In a tracked robot, this part carries the drive shaft through the hull wall and keeps the belt's pull off the gearbox. Distances run outward along the shaft from the gearbox face, in mm.

1. Shaft: two 6004 bearings (20 × 42 × 12) are pressed on against a collar from 18 to 42.
2. Gearbox, at 0: a 41.96 register 2 high, and four M6 threads on a 62 circle, at 45°.
3. Hull: a 74.4 bore. Its outer face, at 16, is 106 across and has six M6 threads on a 94 circle, the first at 30°.
4. Sprocket: its nuts sweep outside a 54 circle from 52 outward. A rubber V-ring on its hub, with a 42 lip, runs against this part at 64.
5. Load: 1.4 kN sideways at 81.
6. Mud and immersion to 1 m; a 20 × 35 × 7 shaft seal is to be used.
7. 100 a year.

The load hangs outside both bearings, so the outer one takes 1.4 × (81 - 12) / (48 - 12) = 2.7 kN. A 6004 carries that; what matters is that the two seats are in line. The part is turned from 6061, with both seats bored in one chucking, and anodised.

The 42.01 mm bore lets the outer rings slide in with the shaft. They stand between a shoulder at 54 mm and a circlip groove just inside the gearbox face, with up to 0.2 mm of play.

Outside the hull the barrel is 50 mm across. That leaves 4 mm of wall round the bearing and 2 mm to the sprocket's nuts.

A 74 mm spigot centres it in the hull, and a flange 106 mm wide and 7 mm thick takes the six screws. A groove 1.5 mm deep in the flange squeezes a 2 mm O-ring by a quarter. The four gearbox screws go in from outside, and their holes lead into the hull within the O-ring's circle. So each needs an M6 bonded seal, 11 mm across, under its head; it clears the barrel by 31 - 5.5 - 25 = 0.5 mm. The shaft seal sits behind a 2 mm lip, and the barrel's flat end is the V-ring's track.

CAD program (FreeCAD, mm):

```python
"""Bearing housing."""

import math
import FreeCAD as App
import Part
from FreeCAD import Vector

CLEAR = {3: 3.4, 4: 4.5, 5: 5.5, 6: 6.6, 8: 9}
HULL_X = 150
REDUCER_X = 134
SPIGOT_D, FLANGE_D, FLANGE_T, BARREL_D = 74, 106, 7, 50
HOUSING_PCD, REDUCER_PCD = 94, 62
HOUSING = [(SPIGOT_D, HULL_X - REDUCER_X), (FLANGE_D, FLANGE_T), (BARREL_D, 41)]
HOUSING_BORE = [(42.01, 4.05), (44.5, 1.85), (42.01, 48.1), (35, 8), (22, 2)]  # DIN 472 groove, 6004 seats H7 that the outer rings slide into, seal seat, dirt lip
O_RING, O_RING_GROOVE = (78, 2), (2.8, 1.5)


def polar(radius, angle):
    return radius * math.cos(math.radians(angle)), radius * math.sin(math.radians(angle))


def ring(pcd, count, start=0):
    """Places on a pitch circle."""
    return [polar(pcd / 2, start + 360 * k / count) for k in range(count)]


def length_of(steps):
    return sum(step[1] for step in steps)


def diameters(step):
    """A step's diameter at its start and at its end; a cone gives them as a pair."""
    return step[0] if isinstance(step[0], tuple) else (step[0], step[0])


def contour(steps, bore=False, edge=0.5):
    """The (radius, z) corners of turned steps from z = 0, with lead-in chamfers. A step's third size is its own chamfer."""
    points, z = [], 0
    for k, (d, length, *own) in enumerate(steps):
        if isinstance(d, tuple):
            points += [(d[0] / 2, z), (d[1] / 2, z := z + length)]
            continue
        breaks = []
        for n in (k - 1, k + 1):
            inner = 0 <= n < len(steps)
            proud = (d - diameters(steps[n])[n < k]) / (-2 if bore else 2) if inner else math.inf
            groove = inner and 0 < n < len(steps) - 1 and steps[n][1] <= 3 and not own
            breaks.append(0 if groove or proud < 0.5 else min(own[0] if own else edge, proud if own else proud / 3, length / 4))
        start, end = (round(size, 1) for size in breaks)
        way = 1 if bore else -1
        points += [(d / 2 + way * start, z), (d / 2, z + start)] if start else [(d / 2, z)]
        z += length
        points += [(d / 2, z - end), (d / 2 + way * end, z)] if end else [(d / 2, z)]
    return list(dict.fromkeys(points))


def turned(steps, bore=None):
    """The half section of a turned piece, to revolve about z."""
    inside = contour(bore, True) if bore else [(0, 0), (0, length_of(steps))]
    return half_section(contour(steps) + inside[::-1])


def half_section(points):
    corners = [Vector(r, 0, z) for r, z in points]
    return Part.Face(Part.makePolygon(corners + corners[:1]))


flange = HOUSING[0][1]
housing = turned(HOUSING, HOUSING_BORE).revolve(Vector(0, 0, 0), Vector(0, 0, 1), 360)
holes = [
    Part.makeCylinder(CLEAR[6] / 2, length_of(HOUSING), Vector(x, y, 0))
    for x, y in ring(HOUSING_PCD, 6, 30) + ring(REDUCER_PCD, 4, 45)
]
housing = housing.cut(holes)
groove = Part.makeCylinder((sum(O_RING) + O_RING_GROOVE[0]) / 2, O_RING_GROOVE[1], Vector(0, 0, flange))
groove = groove.cut(Part.makeCylinder((sum(O_RING) - O_RING_GROOVE[0]) / 2, O_RING_GROOVE[1], Vector(0, 0, flange)))
housing = housing.cut(groove)

result = housing
Part.show(result)
```
